A rigid U-shaped cuff holds a child's calf in a powered leg brace, and this part lies between metal and skin. The cuff is 85 mm high and 90 mm wide inside, with 42 mm inside corner radii; from the leg bar's centre line its back face is 57 mm behind, its outer arm reaches 55 mm forward and its inner arm 40 mm. Four screw heads, 7.6 mm wide and 2.2 mm high, stand proud inside the outer arm, 6 mm ahead of and behind that line and 22.5 mm above and below mid-height. The calf can press with 240 N, the liner gets damp with sweat and must be replaceable, and ten are used a year.

The liner has to spread 240 N and keep the calf off four screw heads. Closed-cell foam does both without soaking up sweat, and I cut it from flat 6 mm sheet, so there is no tool to pay for.

It bends into the cuff and is glued there, covering the full 85 mm height and both arms to their ends, so no bare metal touches the leg. That leaves 78 mm for the calf. The pressure is 240 / (78 × 85) = 0.036 N/mm², taken over the projected area.

Four 9 mm holes go right through at the screws. The heads are 2.2 mm high, so they stay 3.8 mm below the foam's free surface instead of pushing a hard spot into the leg. That takes a firm grade: at 0.036 N/mm² it may give a quarter of its thickness at most, 1.5 mm, which leaves the heads 2.3 mm down. Soft upholstery foam gives 40% at about a tenth of that pressure, and would let the leg down onto them. A worn pad is peeled off and a new one glued in.

CAD program (FreeCAD, mm):

```python
"""Shank pad."""

import FreeCAD as App
import Part
from FreeCAD import Vector

RIGHT, LEFT = -1, 1
NY = Vector(0, -1, 0)
BAND_BOLT_X = 6
CUFF_T = 5
PAD_T = 6
SHANK_CUFF = dict(width=100, back=62, front=55, tip=40, height=85, radius=42, clamps=(-22.5, 22.5))


def holes(shape, spots, way, d, depth):
    """Plain holes; at a screw's size they are threads right through."""
    return shape.cut([Part.makeCylinder(d / 2, depth, spot, way) for spot in spots])


def u_line(cuff, inset, z):
    """The edges of an open U, from the front end round the back to the tip."""
    r = cuff["radius"] + CUFF_T - inset
    near, far, back = -inset, inset - cuff["width"], cuff["back"] - inset
    x = back - r
    k = r * 0.5 ** 0.5
    a, b = Vector(x, near, z), Vector(back, near - r, z)
    c, d = Vector(back, far + r, z), Vector(x, far, z)
    return [
        Part.LineSegment(Vector(-cuff["front"], near, z), a).toShape(),
        Part.Arc(a, Vector(x + k, near - r + k, z), b).toShape(),
        Part.LineSegment(b, c).toShape(),
        Part.Arc(c, Vector(x + k, far + r - k, z), d).toShape(),
        Part.LineSegment(d, Vector(-cuff["tip"], far, z)).toShape(),
    ]


def cuff_path(cuff, inset, thickness):
    """A U round the back of the limb, `inset` within the cuff's outer face."""
    z = -cuff["height"] / 2
    inner = inset + thickness
    front, tip, width = cuff["front"], cuff["tip"], cuff["width"]
    tip_end = Part.LineSegment(Vector(-tip, inset - width, z), Vector(-tip, inner - width, z)).toShape()
    front_end = Part.LineSegment(Vector(-front, -inner, z), Vector(-front, -inset, z)).toShape()
    edges = u_line(cuff, inset, z) + [tip_end] + u_line(cuff, inner, z)[::-1] + [front_end]
    return Part.Face(Part.Wire(edges)).extrude(Vector(0, 0, cuff["height"]))


SHANK_PAD = cuff_path(SHANK_CUFF, CUFF_T, PAD_T)


def band_bolts(cuff, y):
    return [Vector(s * BAND_BOLT_X, y, z) for s in (RIGHT, LEFT) for z in cuff["clamps"]]


def cuff_pad(cuff, band):
    return holes(band, band_bolts(cuff, -CUFF_T), NY, 9, PAD_T)


result = cuff_pad(SHANK_CUFF, SHANK_PAD)
Part.show(result)
```
